On a vehicle lift, one handle at the front frees the safety locks at both ends. This part carries the handle's turn to the rear.

Interfaces, along the bar's axis:
- At each end a flange, 8 mm thick, bolts to a coupling. The two coupling faces are 4,132 mm apart. The flanges are bored to suit the bar.
- Screw heads on the flanges leave a 30 mm circle free round the axis.
- One hook near mid-length supports the bar from below.

Loads: the rear locks ask 2.2 Nm, and the rear end should lag the front by no more than 1 degree. A rough pull on the handle gives 32 Nm.

The bar rides up and down with the lift, indoors. The powder oven takes 3 m. Yearly need: 1,000.

A long, light shaft in torsion calls for a tube. I choose 25 x 2 mm in S235. At 2.2 Nm it twists 0.3 degrees over its length, and a rough 32 Nm stresses it to about 20 MPa. A solid bar of the same diameter would weigh 16 kg instead of 4.7.

The outside diameter stays within the 30 mm circle and leaves 2.5 mm all round beside the screw heads. With the hook near the middle the tube sags less than 1 mm; without it, about 20 mm.

The length is 4,124 mm, so each end stops halfway through its flange. The weld then lies inside the flange's bore, away from the screws. The tube is only sawn square; it needs no holes. At this length it doesn't fit the powder oven, so it is painted.

The model, in CadQuery:

```python
"""Lock bar."""

import cadquery as cq

POST_X = 2124
BEAM_W = 80
BAR_D = 25
BAR_WALL = 2
FLANGE_T = 8
FLANGE_GAP = 10
SHAFT_IN = BEAM_W / 2 + FLANGE_GAP + FLANGE_T  # from the beam's middle to the coupling face
BAR_L = 2 * (POST_X - SHAFT_IN - FLANGE_T / 2)
bore = BAR_D - 2 * BAR_WALL

result = cq.Workplane("XY").circle(BAR_D / 2).circle(bore / 2).extrude(BAR_L)
```
